The housing joins a robot's elbow to its forearm and carries four motors. Coordinates start on the elbow axis, which is y: x forward, y left, z up, in mm. The elbow reducer bolts on at y = 80 (pilot 200, sixteen M10 on 222), its motor at y = −10 (pilot 110, four M8 on 145). The forearm's roll reducer sits at x = 168, z = 150 (pilot 152, sixteen M5 on 175). Three wrist motors enter from behind onto x = 80 (pilots 70, four M5 on 90): one on the roll axis, set back by a 35 mm spacer with the same pilot and screws, two at y = −83.2, z = 191.5 and 108.5. Their gears, up to 129 across, run in grease between x = 104 and 148; the motors stay dry. The elbow peaks at 3,900 N m, and the forearm tilts its reducer with 2,100 N m. A 20 mm cable bundle enters from the left. 300 a year.

Weight here hangs at the end of the upper arm, so the housing is aluminium A356. Sand cores form its rooms, some of which widen behind their openings, and sand tooling suits 300 a year.

There are three kinds of room: dry motor rooms, a greased room for the wrist gears and one for the elbow reducer. A 16 mm bulkhead from x = 80 to 96 separates motors from gears and carries all three wrist pilots, bored from one side so that their spacing holds. Six of the wrist motors' M5 threads and four of the roll reducer's break through into the gear room, so these screws are sealed with thread lock.

A 246 mm drum surrounds the elbow drive. The wall between its motor and its reducer is 34 mm thick. At peak each reducer screw must hold 3,900/(16 x 0.111) = 2.2 kN by friction, so the M10 threads are 23 mm deep and the casting is heat treated to T6.

The rear and right sides are open, with flat milled rims for covers. Every motor comes out through them. Milling is confined to four sides.

The part in FreeCAD (millimetres):

```python
"""Elbow housing."""

from math import cos, radians, sin, tan

import FreeCAD as App
import Part
from FreeCAD import Vector


class Holes:
    """Like holes in one face. kind: tap or ream."""

    def __init__(self, way, level, at, d, depth, kind, through=False):
        self.way, self.level, self.at = way, level, at
        self.d, self.depth, self.kind, self.through = d, depth, kind, through


class Bore:
    """Round milled seats. lead: the chamfer at the mouth."""

    def __init__(self, way, level, at, d, depth, lead):
        self.way, self.level, self.at = way, level, at
        self.d, self.depth, self.lead = d, depth, lead


class Facing:
    """A milled face about a centre. size: a diameter, or length and width; inner: the opening in a round one."""

    def __init__(self, way, level, at, size, inner=0, cutter=63, stock=3):
        self.way, self.level, self.at = way, level, [at]
        self.size, self.inner, self.cutter, self.stock = size, inner, cutter, stock


def polar(radius, angle, centre=(0, 0)):
    return centre[0] + radius * cos(radians(angle)), centre[1] + radius * sin(radians(angle))


def circle_of(count, diameter, centre=(0, 0), first=None):
    first = 180 / count if first is None else first
    return [polar(diameter / 2, first + 360 * k / count, centre) for k in range(count)]


def grid(us, vs):
    return [(u, v) for u in us for v in vs]


def oblong(u0, u1, v0, v1, radius=0):
    return [(u0, v0, radius), (u1, v0, radius), (u1, v1, radius), (u0, v1, radius)]


def zero_hole(way, level, at):
    """An axis is zeroed with a two-pin gauge, which enters a reamed hole in each of its two links."""
    return Holes(way, level, [at], 6, 10, "ream")


ELBOW_OFFSET = 150
STOCK, DRAFT, PRINT = 3, 1.5, 30  # machining stock, draft and core print length of the castings
COVER_THREAD = 13
AXIS = [(0, 0)]
WAYS = {"+X": (1, 0, 0), "-X": (-1, 0, 0), "+Y": (0, 1, 0), "-Y": (0, -1, 0), "+Z": (0, 0, 1), "-Z": (0, 0, -1)}
PITCH = {3: 0.5, 4: 0.7, 5: 0.8, 6: 1, 8: 1.25, 10: 1.5, 12: 1.75, 16: 2, 20: 2.5}
ELBOW_MOTOR_PILOT, ELBOW_MOTOR_CIRCLE = 110, 145
WRIST_MOTOR_PILOT, WRIST_MOTOR_CIRCLE = 70, 90
J3_SEAL = (38, 52, 7)
J4_PILOT = 152
J4_MODULE, J4_PINION_TEETH, J4_GEAR_TEETH = 1.5, 40, 84
J4_AXIS = (0, ELBOW_OFFSET)
ELBOW_LEFT, ELBOW_RIGHT, ELBOW_REAR, ELBOW_NOSE, ELBOW_DRUM = 92, -150, -160, 168, 246
ELBOW_SIDE = [(163, 50, 40), (163, 322, 22), (0, 322, 40), (-58, 277, 50), (ELBOW_REAR + 2, 274, 16), (ELBOW_REAR + 2, 4, 16), (-60, -10, 30), (95, -10, 30)]
ELBOW_BEVEL = [(-160, 272), (-52, 330), (-160, 330)]
ELBOW_SCOOP = [(190, 20, 0), (132, -20, 30), (140, -170, 0), (190, -170, 0)]
J3_CASE_Y, J3_MOTOR_Y, J3_RECESS_Y, BULKHEAD = 80, -10, 24, 80
WRIST_CENTRES = J4_MODULE * (J4_PINION_TEETH + J4_GEAR_TEETH) / 2
J4_MOTOR_AT, J5_MOTOR_AT = polar(WRIST_CENTRES, 153.5, J4_AXIS), polar(WRIST_CENTRES, 206.5, J4_AXIS)
MOTOR_ROOM = [(-137, 24, 10), (-7, 24, 8), (-7, 96, 4), (28, 96, 4), (38, 103, 4), (48, 103, 4), (54, 127, 4), (76, 127, 8), (76, 256, 12), (-137, 256, 12)]
CABLE_LOFT, GEAR_ROOM = [(-126, 242, 8), (79, 236, 8), (79, 304, 12), (-72, 304, 20), (-126, 273, 12)], (96, 152)
INLET = [(62, 278, 5), (160, 278, 5), (160, 132, 5), (118, 132, 8), (62, 188, 8)]
INLET_ROOM, INLET_END = oblong(80, 142, 206, 264, 12), 185
INLET_POCKET = [(82, 230, 8), (82, 192, 8), (122, 152, 8), (140, 152, 8), (140, 230, 8)]  # the pockets keep the walls even
REAR_POCKET, CHIN_POCKET = oblong(-146, -60, 26, 140, 10), [(60, 10, 6), (100, 10, 20), (154, 60, 8), (60, 60, 6)]
J3_SEAT = [(-130, -130), (130, -130), (130, 95), (-60, 95), (-60, 130), (-130, 130)]  # where the wall round the reducer stays whole
CHEEK_POCKET = [(20, 50, 5), (76, 50, 6), (76, 100, 6), (20, 62, 5)]
REAR_FLANGE = oblong(-146, 90, 8, 272, 16)
REAR_SCREWS = grid((-128, -60, 10, 72), (16, 264)) + grid([83], (100, 190))
ELBOW_HATCH, ELBOW_WINDOW = oblong(-78, 132, 138, 272, 10), oblong(-56, 62, 160, 246, 14)
ELBOW_HATCH_SCREWS = grid((-68, -5, 59, 122), (147, 263)) + grid((-68, 122), [205])
ROOF_PADS = [(oblong(8, 36, -30, 76, 12), 330), (oblong(90, 118, -10, 76, 12), 330), (oblong(-122, -94, -20, 76, 12), 286)]
ROOF_HOLES = [Holes("+Z", 330, [(22, -16), (22, 62), (104, 4), (104, 62)], 8, 12, "tap"), Holes("+Z", 286, [(-108, -6), (-108, 62)], 8, 14, "tap")]
SIDE_PADS, SIDE_HOLES = [oblong(-152, -80, 232, 280, 8), oblong(-152, -84, 100, 152, 8)], [(-116, 262), (-130, 116)]
SIDE_ARC, SIDE_ARC_SEATS = 146, (106, 121, 136)
NOSE_BLOCK, NOSE_BLOCK_FACE, NOSE_SLOTS = oblong(-133, -99, 122, 178, 4), 167, [oblong(-128, -104, z, z + 18, 3) for z in (127, 155)]  # it ends behind the nose, on which the casting is milled
CUP_SCREWS = circle_of(6, 228, first=0)
J3_GREASE = Holes("+Y", J3_RECESS_Y, [(0, -80), (-80, 0)], 10, J3_RECESS_Y - J3_MOTOR_Y - STOCK, "tap", True)
J4_GREASE = Holes("-X", BULKHEAD - STOCK, [polar(58, a, J4_AXIS) for a in (0, 90)], 10, GEAR_ROOM[0] - BULKHEAD + STOCK, "tap", True)
WRIST_MOTORS_AT = [J4_MOTOR_AT, J5_MOTOR_AT, J4_AXIS]
ELBOW_WORK = [
    Facing("+Y", J3_CASE_Y, (0, 0), 250, 124, stock=13), Bore("+Y", J3_CASE_Y, AXIS, 200, 14, 1), Holes("+Y", J3_CASE_Y, circle_of(16, 222), 10, 23, "tap"),
    Facing("-Y", ELBOW_RIGHT, (5, 76), (310, 440)), Holes("-Y", ELBOW_RIGHT, ELBOW_HATCH_SCREWS + CUP_SCREWS, 5, 12, "tap"),
    Bore("-Y", J3_MOTOR_Y, AXIS, ELBOW_MOTOR_PILOT, 6, 1), Facing("-Y", J3_MOTOR_Y, (0, 0), (140, 140)), Bore("-Y", J3_MOTOR_Y + 6, AXIS, J3_SEAL[1], 13, 1),
    Holes("-Y", J3_MOTOR_Y, circle_of(4, ELBOW_MOTOR_CIRCLE), 8, 20, "tap"),
    Facing("+X", ELBOW_NOSE, J4_AXIS, 230, 104), Bore("+X", ELBOW_NOSE, [J4_AXIS], J4_PILOT, 19, 1), Holes("+X", ELBOW_NOSE, circle_of(16, 175, J4_AXIS), 5, 15, "tap"),
    Facing("-X", ELBOW_REAR, (-28, 140), (280, 310)), Holes("-X", ELBOW_REAR, REAR_SCREWS, 5, COVER_THREAD, "tap"), *[Facing("-X", BULKHEAD, at, (88, 88), cutter=40) for at in WRIST_MOTORS_AT],
    Bore("-X", BULKHEAD, WRIST_MOTORS_AT, WRIST_MOTOR_PILOT, 17, 1), Holes("-X", BULKHEAD, [p for at in WRIST_MOTORS_AT for p in circle_of(4, WRIST_MOTOR_CIRCLE, at)], 5, 14, "tap")]
ELBOW_BUFFERS = [Holes("-X", 62, grid([130], (217, 253)), 6, 11, "tap"), Holes("-Z", 132, grid([140], (128, 164)), 6, 12, "tap")]
BRACKET_SCREWS = Holes("+Z", 278, grid((77, 145), [168]), 6, 12, "tap")
ELBOW_POST = Holes("-Y", 72, [(-20, 222)], 8, 9, "tap")
ELBOW_CABLE_BRACKET_SCREWS = Holes("+Y", INLET_END, grid([151], (146, 164)), 5, 13, "tap")
ELBOW_ZEROS = [zero_hole("+X", ELBOW_DRUM / 2, (60, 0)), zero_hole("-Y", ELBOW_RIGHT + 3, (144, ELBOW_OFFSET))]  # for J3 and J4
ELBOW_JIG = [ELBOW_POST, J3_GREASE, J4_GREASE, *ROOF_HOLES, *ELBOW_BUFFERS, BRACKET_SCREWS, ELBOW_CABLE_BRACKET_SCREWS, *ELBOW_ZEROS,
             Holes("+Y", ELBOW_LEFT, grid((-126, -141), [66]), 6, 11, "tap"), Holes("+Y", 98, SIDE_HOLES, 12, 12, "tap"), Holes("+Y", 108, [polar(SIDE_ARC, a) for a in SIDE_ARC_SEATS], 10, 16, "tap")]


def point(way, level, at=(0, 0)):
    k = "XYZ".index(way[1])
    return Vector(*at[:k], level, *at[k:2])


def spot(way, level, at=(0, 0)):
    """A frame on a face, its z out of that face."""
    x = Vector(0, 1, 0) if way[1] == "X" else Vector(1, 0, 0)
    z = Vector(*WAYS[way])
    return App.Placement(point(way, level, at), App.Rotation(x, z.cross(x), z, "ZXY"))


def contour(corners):
    """The closed wire through corners (x, y) or (x, y, radius)."""
    spots, turns, edges = [Vector(c[0], c[1], 0) for c in corners], [], []
    for k, here in enumerate(spots):
        radius = corners[k][2] if len(corners[k]) > 2 else 0
        if not radius:
            turns.append([here])
            continue
        back, on = (spots[k - 1] - here).normalize(), (spots[(k + 1) % len(spots)] - here).normalize()
        half = back.getAngle(on) / 2
        turns.append([here + back * (radius / tan(half)), here + (back + on).normalize() * (radius / sin(half) - radius), here + on * (radius / tan(half))])
    for turn, following in zip(turns, turns[1:] + turns[:1]):
        if len(turn) == 3:
            edges.append(Part.Arc(*turn).toShape())
        if (following[0] - turn[-1]).Length > 1e-6:
            edges.append(Part.makeLine(turn[-1], following[0]))
    return Part.Wire(edges)


def anticlockwise(corners):
    area = sum(a[0] * b[1] - a[1] * b[0] for a, b in zip(corners, corners[1:] + corners[:1]))
    return corners if area > 0 else corners[::-1]


def inset(corners, wall, least=6):
    """The same outline, one wall further in. least: the smallest corner radius."""
    corners, moved = anticlockwise(corners), []
    for before, here, after in zip(corners[-1:] + corners, corners, corners[1:] + corners[:1]):
        a, b = (Vector(p[1] - q[1], q[0] - p[0], 0).normalize() for p, q in ((before, here), (here, after)))
        shift = (a + b) * (wall / (1 + a.dot(b)))
        moved.append((here[0] + shift.x, here[1] + shift.y, max(here[2] - wall, least)))
    return moved


def block(way, start, end, corners, draft=0, edge=0, heel=0):
    """An outline drawn out along a way, with draft; edge and heel round its far and its near rim."""
    frame, height = spot(way, start), abs(end - start)
    flat = []
    for c in corners:
        place = frame.inverse().multVec(point(way, start, c))
        flat.append((place.x, place.y, *c[2:]))
    flat = anticlockwise(flat)
    if draft:
        far = contour(inset(flat, height * tan(radians(draft)), 0))
        far.translate(Vector(0, 0, height))
        body = Part.makeLoft([contour(flat), far], True, True)
    else:
        body = Part.Face(contour(flat)).extrude(Vector(0, 0, height))
    for radius, level in ((edge, height), (heel, 0)):
        if radius:
            body = body.makeFillet(radius, [e for e in body.Edges if abs(e.CenterOfMass.z - level) < 0.001])
    return body.transformed(frame.toMatrix())


def round_body(way, centre, outline, closed=False):
    """An outline of (radius, level) turned about an axis."""
    corners = outline if closed else [(0, outline[0][1]), *outline, (0, outline[-1][1])]
    profile = Part.Face(contour(anticlockwise(corners)))
    profile.rotate(Vector(0, 0, 0), Vector(1, 0, 0), 90)
    body = profile.revolve(Vector(0, 0, 0), Vector(0, 0, 1), 360)
    return body.transformed(spot("+" + way[1], 0, centre).toMatrix())


def boss(way, start, end, centre, diameter, edge=0):
    return round_body(way, centre, [(diameter / 2, start), (diameter / 2, end, edge)])


def about(centre, length, width, radius):
    return oblong(centre[0] - length / 2, centre[0] + length / 2, centre[1] - width / 2, centre[1] + width / 2, radius)


def arc_pad(way, start, end, radius, angles, width):
    """A curved pad about the y axis, from the first of the angles to the last."""
    first, middle, last = angles
    rims = []
    for level in (start, end):
        half = width / 2 - abs(level - start) * tan(radians(2 * DRAFT))
        outer = [point(way, level, polar(radius + half, a)) for a in (first, middle, last)]
        inner = [point(way, level, polar(radius - half, a)) for a in (last, middle, first)]
        first_tip = point(way, level, polar(half, first - 90, polar(radius, first)))
        last_tip = point(way, level, polar(half, last + 90, polar(radius, last)))
        arcs = [outer, (outer[2], last_tip, inner[0]), inner, (inner[2], first_tip, outer[0])]
        rims.append(Part.Wire([Part.Arc(*arc).toShape() for arc in arcs]))
    return Part.makeLoft(rims, True, True)


def drilled(holes):
    """Diameter and depth of the drill that goes ahead of a tap or a reamer."""
    if holes.kind == "tap":
        return round(holes.d - PITCH[holes.d] + 0.01, 1), holes.depth + 3 * PITCH[holes.d]
    return round(holes.d) - 0.2, holes.depth + 0.6


def cutter(feature):
    """What one machined feature takes away, about its own frame."""
    if isinstance(feature, Facing):
        if isinstance(feature.size, tuple):
            return block("+Z", 0, feature.stock + 1, about((0, 0), *feature.size, feature.cutter / 2))
        return round_body("+Z", (0, 0), oblong(feature.inner / 2, feature.size / 2, 0, feature.stock + 1), closed=True)
    radius, depth = feature.d / 2, feature.depth
    if isinstance(feature, Bore):
        outline = [(radius, -depth), (radius, -feature.lead), (radius + feature.lead, 0), (radius + feature.lead, 1)]
    elif feature.through:
        outline = [(radius, -depth - 1), (radius, 1)]
    else:
        drill, deep = drilled(feature)
        outline = [(0.1, -deep - 0.3 * drill), (drill / 2, -deep), (drill / 2, -depth), (radius, -depth), (radius, 1)]
    return round_body("+Z", (0, 0), outline)


def machine(part, *features):
    """Cuts faces, seats and holes in the part."""
    for large in (True, False):
        tools = []
        for feature in features:
            if isinstance(feature, Holes) != large:
                tool = cutter(feature)
                tools += [tool.transformed(spot(feature.way, feature.level, at).toMatrix()) for at in feature.at]
        if tools:
            part = part.cut(tools)
    return part


def machined_casting(skin, cores, *features):
    part = skin
    for core in cores:
        part = part.cut(core)
    return machine(part, *features).removeSplitter()


def elbow_housing_skin():
    housing = block("+Y", ELBOW_RIGHT + 3, ELBOW_LEFT, ELBOW_SIDE, edge=12, heel=12)
    housing = housing.cut(block("+X", -70, 180, ELBOW_BEVEL))
    housing = housing.cut(block("+Z", 250, 340, ELBOW_SCOOP, heel=14))
    housing = housing.fuse(boss("+Y", ELBOW_RIGHT - STOCK, J3_CASE_Y + STOCK, (0, 0), ELBOW_DRUM))
    housing = housing.fuse(boss("+X", 130, ELBOW_NOSE + STOCK, J4_AXIS, 190))
    housing = housing.fuse(block("+X", 160, NOSE_BLOCK_FACE, NOSE_BLOCK, edge=1.5))
    housing = housing.cut([block("-X", NOSE_BLOCK_FACE, NOSE_BLOCK_FACE - 7, slot, 5) for slot in NOSE_SLOTS])
    housing = housing.fuse(block("-X", ELBOW_REAR + 18, ELBOW_REAR - STOCK, REAR_FLANGE))
    housing = housing.fuse(block("-Y", ELBOW_RIGHT + 22, ELBOW_RIGHT - STOCK, inset(ELBOW_HATCH, -2)))
    housing = housing.fuse(block("+Y", ELBOW_LEFT - 14, INLET_END, INLET))
    housing = housing.fuse([block("+Z", top - 16, top, pad, 6, edge=2) for pad, top in ROOF_PADS])
    housing = housing.fuse([block("+Y", ELBOW_LEFT - 14, ELBOW_LEFT + 6, pad, 6, edge=3) for pad in SIDE_PADS])
    housing = housing.fuse(arc_pad("+Y", ELBOW_LEFT - 2, ELBOW_LEFT + 16, SIDE_ARC, SIDE_ARC_SEATS, 34))
    housing = housing.fuse(block("-Z", -100, -130, oblong(-40, 40, -110, 40, 12), 6, edge=4))
    return housing.removeSplitter()


def elbow_housing_cores():
    rooms = boss("-Y", J3_MOTOR_Y + STOCK, ELBOW_RIGHT - PRINT, (0, 0), 208)
    rooms = rooms.cut(block("+X", BULKHEAD - STOCK, 120, oblong(-137, 0, 40, 120)))
    rooms = rooms.fuse(block("-X", BULKHEAD - STOCK, ELBOW_REAR - PRINT, MOTOR_ROOM))
    rooms = rooms.cut(block("-Y", 0, J3_MOTOR_Y - STOCK, about((0, 0), 136, 136, 31)))
    rooms = rooms.cut(boss("-Y", ELBOW_LEFT, ELBOW_POST.level, ELBOW_POST.at[0], 22, edge=2))
    rooms = rooms.fuse(block("-Y", -120, ELBOW_RIGHT - PRINT, ELBOW_WINDOW))
    rooms = rooms.fuse(block("+X", 2, 120, CABLE_LOFT, edge=6, heel=6))
    rooms = rooms.fuse([block("+Y", 56, INLET_END + PRINT, INLET_ROOM, heel=8), block("+Y", 88, INLET_END + PRINT, INLET_POCKET, heel=6)])
    rooms = rooms.fuse([block("+Y", -20, 74, REAR_POCKET, edge=6), block("+Y", -126, 36, CHIN_POCKET, edge=5, heel=5), block("+X", 100, 146, CHEEK_POCKET, edge=4)])
    reducer_wall = round_body("+Y", (0, 0), [(95, J3_MOTOR_Y + STOCK), (110, 14), (122, 44), (122, 100)])
    rooms = rooms.cut(reducer_wall.common(block("+Y", -20, 110, J3_SEAT)))
    gear_room = round_body("+X", J4_AXIS, [(69, GEAR_ROOM[0], 3), (69, GEAR_ROOM[1] - 12), (J4_PILOT / 2 - STOCK, GEAR_ROOM[1] - 6), (J4_PILOT / 2 - STOCK, ELBOW_NOSE + PRINT)])
    gear_room = gear_room.fuse([boss("+X", *GEAR_ROOM, at, 72, edge=4) for at in WRIST_MOTORS_AT[:2]])
    gear_room = gear_room.fuse([boss("+X", BULKHEAD - STOCK, GEAR_ROOM[0] + 1, at, 64) for at in WRIST_MOTORS_AT])
    reducer_room = round_body("+Y", (0, 0), [(22, J3_MOTOR_Y - STOCK), (22, J3_RECESS_Y), (87, J3_RECESS_Y, 1), (97, 45, 3), (97, J3_CASE_Y + PRINT)])
    return [rooms.removeSplitter(), gear_room.removeSplitter(), reducer_room]


result = machined_casting(elbow_housing_skin(), elbow_housing_cores(), *ELBOW_WORK, *ELBOW_JIG)
Part.show(result)
```
